A handrail's support bar slides in a round guide tube, and that tube has to be fixed to a sleeve on a post. This part joins the two.

Datum: the point on the sleeve's face level with the guide's axis, on the face's centre line.

- The sleeve is stainless, 65 mm square outside and 80 mm high, with 10 mm corner radii and a 5 mm wall. The datum is 38 mm above its lower edge.
- The guide is stainless tube, 32 mm outside and 100 mm long. It lies level along the face, with its axis 18 mm out from it, and reaches 77 mm from the datum toward the load and 23 mm the other way.
- Worst load: 1,613 N down, acting 145 mm to the side of the datum.
- Patients touch it, and it is wiped with disinfectant.
- 240 a year.

A round tube on a flat face touches along a line, which is a poor base for 1,613 N × 145 mm = 234 N m. The part gives the tube a cradle and the sleeve a broad flat joint.

It is a block of stainless 304, to weld to its neighbours and resist disinfectant. The length is 45 mm, the whole flat of the sleeve's face between its corner radii. It is 35 mm high and 10 mm thick.

A 32 mm cope along the block leaves a 2 mm floor, which puts the guide's axis at 18 mm. The block holds the tube round 120 degrees and keeps a 3.6 mm land on each side for the seam.

With a 3 mm fillet weld round the 45 × 35 mm base, the worst corner carries about 88 N/mm, or 42 MPa in a 2.1 mm throat. Over the middle 11 mm of each end the cope leaves less than 3 mm of block, so the fillet is kept to 2 mm there; a larger one would hold the tube off its cradle. That stretch carries about 72 N/mm, or 51 MPa in a 1.4 mm throat. The base is welded before the tube is laid in, while its ends can still be reached.

It is sawn from bright flat, and the cope is milled. Polishing follows welding.

The model, in OpenSCAD:

```openscad
// Guide seat. Lies on z = 0, with its cope along x.

$fn = 96;

SLEEVE = 65;
SLEEVE_R = 10;
GUIDE_D = 32;
GUIDE_SEAT_L = SLEEVE - 2 * SLEEVE_R;
GUIDE_SEAT_W = 35;
GUIDE_SEAT_T = 10;
GUIDE_SEAT_FLOOR = 2;

module seat() {
    difference() {
        translate([-GUIDE_SEAT_L / 2, -GUIDE_SEAT_W / 2, 0])
            cube([GUIDE_SEAT_L, GUIDE_SEAT_W, GUIDE_SEAT_T]);
        translate([0, 0, GUIDE_SEAT_FLOOR + GUIDE_D / 2])
            rotate([0, 90, 0])
                cylinder(d = GUIDE_D, h = 2 * GUIDE_SEAT_L, center = true);
    }
}

seat();
```
